A tracked robot's sprocket bearing housing bolts to the outside of a 2.5 mm steel tub wall, which is too thin to hold it. Design the reinforcement for the wall's inner side. The datum is the sprocket axis.

- Housing: 110 mm spigot through the wall; four M8 screws from outside on a 132 mm circle, at 45°.
- Load: 1.3 kN peak track pull, acting 125 mm outside the wall.
- Gear unit: its 116 mm round face sits 6 mm inside the wall, so no nut can be reached behind it.
- Motor flange: 83 to 107 mm ahead of the axis, from 8 mm above it upward, and only 4 mm from the wall.
- A 30 mm square cross tube is centred 93 mm ahead and 45 mm below; tie into it.
- The wall ends 132 mm behind the axis. The floor rises sternward at 30° and meets that end 46 mm below the axis.
- 80 a year, either hand.

The wall needs local thickness and a thread, within 6 mm of depth. A flat 5 mm S235 plate, laser-cut and welded on, gives both and leaves 1 mm to the gear unit.

The four holes are M8, drilled and tapped through the wall's own holes after welding, so they line up. Five millimetres of thread is short: the pull's 160 N·m tilting moment puts about 0.7 kN on the worst screw, as the track's lower run pulls nearly in line with it, but tightening has to stop at 20 N·m.

The central hole is 111.3 mm, which leaves room for welding error round the spigot. The plate is 160 mm high and runs from the cross tube to 5 mm short of the stern. A 30.5 mm notch takes the tube, so the two can be welded together. Above the tube the front edge steps back to 75 mm from the axis, 8 mm clear of the motor flange. The lower rear corner is cut at 30° to follow the floor. Being flat, one plate serves both sides.

CAD program (CadQuery, mm):

```python
"""Drive doubler."""

import math
import cadquery as cq


def tan(degrees):
    return math.tan(math.radians(degrees))


STERN_Y = 795
FLOOR_Z = 100
HEEL_Y = 520
HEEL_RISE = 30
HEEL_Z = FLOOR_Z + (STERN_Y - HEEL_Y) * tan(HEEL_RISE)
MEMBER = 30
DOUBLER_T, DOUBLER_EDGE = 5, 5  # thickness, and distance from the wall's edge
DRIVE_STRUT = (-93, -45)
SPROCKET = (663, 305)
HOUSING_SPIGOT_D = 110
HOUSING_PCD = 132


def outline(points):
    """A polygon; a third figure rounds that corner."""
    plate = cq.Workplane("XY").polyline([p[:2] for p in points]).close().extrude(DOUBLER_T)
    for x, y, radius in (p for p in points if len(p) == 3):
        corner = cq.selectors.NearestToPointSelector((x, y, DOUBLER_T / 2))
        plate = plate.edges("|Z").edges(corner).fillet(radius)
    return plate


def drive_holes(screw_hole, extra=0):
    """Seat and screw holes of the bearing housing, about the sprocket."""
    return (
        cq.Workplane("XY")
        .circle((HOUSING_SPIGOT_D + 0.3 + extra) / 2)
        .polarArray(HOUSING_PCD / 2, 45, 360, 4)
        .circle(screw_hole / 2)
        .extrude(DOUBLER_T)
    )


NOTCH = MEMBER + 0.5


def make_drive_doubler():
    """It reaches from the strut to the stern, and is cut back under the motor's flange and along the rising floor."""
    front, rear, half = DRIVE_STRUT[0] - MEMBER / 2, STERN_Y - SPROCKET[0] - DOUBLER_EDGE, 80
    heel = HEEL_Z - SPROCKET[1] + DOUBLER_EDGE * tan((90 - HEEL_RISE) / 2)
    rise = [(rear - (heel + half) / tan(HEEL_RISE), -half, 8), (rear, heel, 8)]
    notch = cq.Workplane("XY").center(*DRIVE_STRUT).rect(MEMBER, NOTCH).extrude(DOUBLER_T)
    return (
        outline([(front, -half, 8), *rise, (rear, half, 8), (-75, half, 20), (-75, 0, 10), (front, -15, 8)])
        .cut(drive_holes(8, 1))  # M8
        .cut(notch)
    )


result = make_drive_doubler()
```
